An air-line lubricator sucks oil from its bowl through a plastic tube to a check ball and a fine needle valve. Grit in the oil would jam either. A strainer is needed at the tube's lower end, the datum.

- Tube: 6 mm outside, 4 mm bore, cut square, slightly flexible. The strainer is pushed on by hand and must stay on without glue, and the tube's mouth must remain open.
- Room: 7 mm below the tube's end to the bowl's floor, and 6.5 mm from the tube's axis to the bowl's side.
- It should reach low, so that little oil is left unused.
- Flow: about 2 cm³ of ISO VG32 oil a minute at most.
- Always in oil at up to 1.0 MPa all round, 5 to 60 °C.
- Wanted: 100,000 a year.

At 2 cm³ a minute almost any porous wall passes enough oil, so the filter can also be the fitting. A single cup of sintered bronze does both, with no mesh or frame to join. The powder is pressed only lightly, so that it stays porous.

The cup is 9 mm across and 8 mm tall, with straight outside walls so that it leaves the die. Its 5.8 mm bore grips the 6 mm tube over 4.5 mm. Below the tube's end the bore tapers to 5 mm over a depth of 2 mm, so the tube wedges there and a space stays open under its mouth. Oil reaches that space through the side and the 1.5 mm floor.

The cup ends 3.5 mm below the tube, half of the room there, so it draws from low in the bowl without standing in the sediment.

CAD program (CadQuery, mm):

```python
"""Strainer. A porous cup on the tube. Origin at the tube's end"""

import cadquery as cq

STRAINER_D, STRAINER_Z, STRAINER_TOP = 9, -3.5, 4.5
STRAINER_BORE = [(2.9, STRAINER_TOP), (2.9, 0), (2.5, -2), (0, -2)]

result = (
    cq.Workplane("XZ")
    .polyline([
        (0, STRAINER_Z),
        (STRAINER_D / 2, STRAINER_Z),
        (STRAINER_D / 2, STRAINER_TOP),
        *STRAINER_BORE,
    ])
    .close()
    .revolve(360, (0, 0, 0), (0, 1, 0))
)
```
